- 600 bars a year, two per loading arm. The pair carries the arm's table above a sliding saddle, one on each side of a fixed sheet cover.
- Datum: centre of the saddle's top face, y along the travel. The bars' centrelines are at x = ±127.5 mm.
- Saddle and table are both 220 mm long in y.
- M10 screws pass from the table into the saddle at y = -90, 0 and 90. A 10 mm locating dowel also passes, at y = 45 on one side and y = -45 on the other.
- The fixed cover reaches x = ±113 and stands 33 mm above the saddle. Above it, four screw heads stand 1 mm out of the table's underside. A splash guard begins at x = ±147.
- The pair carries 1 kN of weight. A hard stop adds 1.6 kN along y, acting 0.5 m above the saddle.
- Some coolant mist gets in.

Height comes first: the table must pass over a cover that stands 33 mm high. A 40 mm bar leaves 7 mm under the table and 6 mm under its screw heads. At 25 mm wide, the bar clears the cover's side by 2 mm and the splash guard by 7 mm.

In a hard stop each bar sees half of 1,600 N × 0.5 m, or 400 N m. Over the 180 mm between the outer screws that is 2.2 kN, a modest pull for an M10.

Bright S235 flat bar already has the two parallel faces that matter. It is sawn to 220 mm, drilled in a jig and blackened.

All four holes are 11 mm. The dowel locates the table to the saddle directly, so the bar only has to let it through. The dowel hole lies off the middle at y = 45; turning the second bar end for end puts it at -45, and one drilling pattern serves both sides.

CAD program (build123d, mm):

```python
"""Riser bar. Two of them carry the table over the fixed cover.

The origin is the middle of the bar's underside, which lies on the saddle at x = 127.5. The bar at x = -127.5 is turned end for end.
"""

from collections import namedtuple
from build123d import *

PITCH = {3: 0.5, 4: 0.7, 5: 0.8, 6: 1, 8: 1.25, 10: 1.5, 12: 1.75, 16: 2, 20: 1.5, 25: 1.5, 32: 1.5}  # M20 and up are gland threads
CLEARANCE = {3: 3.4, 4: 4.5, 5: 5.5, 6: 6.6, 8: 9, 10: 11, 12: 13.5}
COUNTERBORE = {3: 6.5, 4: 8, 5: 10, 6: 11, 8: 15, 10: 18, 12: 20}
SADDLE = (280, 220, 20)
RISER = (25, 40)
RISER_BOLTS = (-90, 0, 90)
TABLE_DOWEL_Y = 45
CUT = Mode.SUBTRACT
DOWN = (0, 0, -1)
Bore = namedtuple("Bore", "kind at along d depth through")  # kind: drill, flat, ream or tap


def bores(kind, d, depth, points, z=None, along=DOWN, through=False):
    """Holes that start at points, (x, y) on the level z or (x, y, z)."""
    return [Bore(kind, Vector(*p) if z is None else Vector(*p, z), Vector(along).normalized(), d, depth, through) for p in points]


def passes(size, depth, points, z=None, along=DOWN, sunk=0):
    """Clearance holes for screws, counterbored by sunk."""
    return bores("drill", CLEARANCE[size], depth, points, z, along, True) + (bores("flat", COUNTERBORE[size], sunk, points, z, along) if sunk else [])


def pilot(hole):
    """The drill that goes before a tap or a reamer: its diameter and its depth."""
    if hole.kind == "tap":
        return round(hole.d - PITCH[hole.d] + 0.01, 1), hole.depth + (0 if hole.through else 2 * PITCH[hole.d])
    return (round(hole.d - 0.2, 1), hole.depth + (0 if hole.through else 1)) if hole.kind == "ream" else (hole.d, hole.depth)


def drill(*tables):
    """Cuts the holes of the tables: threads at their major diameter, blind ones with the drill's point."""
    tools = []
    for hole in (h for table in tables for h in table):
        (d, depth), r = pilot(hole), hole.d / 2
        end = [(0, hole.depth)] if hole.through or hole.kind == "flat" else [(d / 2, hole.depth), (d / 2, depth), (0, depth + 0.3 * d)]
        tools.append(Plane(hole.at, z_dir=hole.along).location * spun(dict.fromkeys([(0, 0), (r, 0), (r, hole.depth), *end])))
    add(tools, mode=CUT)


def spun(profile):
    """The solid that a profile of (radius, z) gives about z."""
    return Solid.revolve(Face(Wire.make_polygon([(r, 0, z) for r, z in profile])), 360, Axis.Z)


RISER_HOLES = passes(10, RISER[1], [(0, y) for y in (*RISER_BOLTS, TABLE_DOWEL_Y)], RISER[1])

with BuildPart() as p:
    Box(RISER[0], SADDLE[1], RISER[1], align=(Align.CENTER, Align.CENTER, Align.MIN))
    drill(RISER_HOLES)

result = p.part
```
